- Closes an unused accessory port in a robot's deck, door or end plate against dirt and splashes.
- Datum: the port's centre. Round it are a 14 mm hole and eight 4.1 mm holes, on squares of 16 and 32 mm. All must be covered.
- The plate is 6 mm thick, give or take 0.25 mm.
- Behind the 14 mm hole 8 mm are free.
- Students take covers off and put them back many times. No tool to fit one; a screwdriver blade may prise it out.
- It must not rattle, nor turn out of line with its neighbours.
- 7,500 a year.

Repeated snapping calls for a tough, flexible plastic, and 7,500 a year pay for a mould: polypropylene.

The outermost holes end 18 mm from the centre, so a 40 mm square cap covers them with 2 mm to spare. It is 2.6 mm high with sloping edges.

Two legs go through the 14 mm hole. Each barb stands 0.4 mm wider than the hole's radius, and 0.45 mm at the ends of its arc, so the leg bends by 0.45 mm. The leg is 1.4 mm thick, 6.4 mm long and 7 mm wide, and curved like the hole. It bends inward, which stretches its outer face, 1.1 mm from its neutral axis, by 3 x 1.1 x 0.45 / 6.4² = 3.6 %. Polypropylene that is snapped many times should stretch by less than about 4 %, so the legs hold, with little to spare. Their inner edges lie 1.6 mm from the axis and strain 3 x 1.6 x 0.45 / 6.4² = 5 %, but they are pressed together, which opens no cracks.

The backs of the barbs are ramps that start 5.2 mm down and end at 6.4 mm. They meet the hole's edge 5.4 mm down, and grip all sheet from 5.75 to 6.25 mm. Thicker sheet just bears lower on the ramp, and the same slope lets the cover be prised out. A 45 degree ramp with the same end would meet the hole's edge only 6 mm down, and leave the thinnest sheet 0.25 mm of play, in which a cover may rattle. The gentler ramp rises 0.5 mm in 1.2 mm, or 0.42. That is still more than the friction between the plastics, about 0.3, so the bent legs draw the cap onto the plate. The legs end 2.4 mm behind the plate.

Two pegs, 3.8 mm across, enter opposite holes of the small square and keep the cap in line.

If the cap lay flat on the plate all round, a screwdriver blade would find no way under it. The middle of one side has a notch in its underside, 8 mm wide, 0.8 mm high and 2.5 mm deep; it stays clear of all the holes. A blade of 0.6 x 3.5 mm goes in and is twisted to lift the cap. The cover fits all four ways round, so the notch can face a side where there is room for the screwdriver.

The part in FreeCAD (millimetres):

```python
"""Port cover. A square cap; two barbed legs snap through the port, and two pegs keep it square."""

import math

import FreeCAD as App
import Part
from FreeCAD import Vector

PLATE = 6
PORT_D = 14
SMALL_SQUARE = 16
COVER_W, COVER_H, COVER_RIM, COVER_RECESS = 40, 2.6, 2.6, 0.8
BARB, BARB_WALL, BARB_W, BARB_L = 0.5, 1.2, 7, 2.4
BARB_R = PORT_D / 2 - 0.1
BARB_DEPTH, RAMP_L = PLATE + 0.4, 1.2  # its back is a gentle ramp, which grips thin and thick sheet and lets the cover be prised out
PEG_D, PEG_L = 3.8, 3
NOTCH_W, NOTCH_H, NOTCH_DEPTH = 8, 0.8, 2.5  # under one side, for a screwdriver blade
SIGNS = (-1, 1)


def draft(length, angle):
    return length * math.tan(math.radians(angle))


def rounded_square(side, radius, z, inset=0):
    c, r = side / 2 - radius, radius - inset
    arcs = []
    for k, (x, y) in enumerate([(c, c), (-c, c), (-c, -c), (c, -c)]):
        circle = Part.Circle(Vector(x, y, z), Vector(0, 0, 1), r)
        arcs.append(Part.Arc(circle, k * math.pi / 2, (k + 1) * math.pi / 2))
    edges = []
    for k in range(4):
        edges.append(arcs[k].toShape())
        edges.append(Part.LineSegment(arcs[k].EndPoint, arcs[(k + 1) % 4].StartPoint).toShape())
    return Part.Wire(edges)


def rectangle(length, width, z):
    x, y = length / 2, width / 2
    return Part.makePolygon([Vector(-x, -y, z), Vector(x, -y, z), Vector(x, y, z), Vector(-x, y, z), Vector(-x, -y, z)])


skirt, inside = 1.1, BARB_R - BARB_WALL
skirt_inset = draft(skirt, 2)
top_inset = skirt_inset + draft(COVER_H - skirt, 42)
bottom = rounded_square(COVER_W, 2.8, 0)
middle = rounded_square(COVER_W, 2.8, skirt, skirt_inset)
top = rounded_square(COVER_W, 2.8, COVER_H, top_inset)
cover = Part.makeLoft([bottom, middle], True, True).fuse(Part.makeLoft([middle, top], True, True))

recess_w = COVER_W - 2 * COVER_RIM
recess = Part.makeLoft([
    rounded_square(recess_w, 1, COVER_H - COVER_RECESS, draft(COVER_RECESS, 25)),
    rounded_square(recess_w, 1, COVER_H),
], True, True)
cover = cover.cut(recess)

profile = [(inside - 0.2, 0), (inside, -PLATE - BARB_L), (BARB_R - 0.4, -PLATE - BARB_L), (BARB_R + BARB, -BARB_DEPTH - 0.3),
           (BARB_R + BARB, -BARB_DEPTH), (BARB_R, RAMP_L - BARB_DEPTH), (BARB_R, 0)]
points = [Vector(0, r, z) for r, z in profile]
ring = Part.Face(Part.makePolygon(points + points[:1])).revolve(Vector(0, 0, 0), Vector(0, 0, 1), 360)
leg_inset = draft(2 * PLATE, 1)
band = Part.makeLoft([
    rectangle(2 * PORT_D - 2 * leg_inset, BARB_W - 2 * leg_inset, -2 * PLATE),
    rectangle(2 * PORT_D, BARB_W, 0),
], True, True)
legs = ring.common(band).removeSplitter()

pegs = [Part.makeCone(PEG_D / 2, PEG_D / 2 - draft(PEG_L, 3), PEG_L,
                      Vector(i * SMALL_SQUARE / 2, i * SMALL_SQUARE / 2, 0), Vector(0, 0, -1)) for i in SIGNS]
cover = cover.multiFuse(legs.Solids + pegs)

notch = Part.makeBox(NOTCH_W, 2 * NOTCH_DEPTH, 2 * NOTCH_H, Vector(-NOTCH_W / 2, -COVER_W / 2 - NOTCH_DEPTH, -NOTCH_H))
result = cover.cut(notch).removeSplitter()
Part.show(result)
```
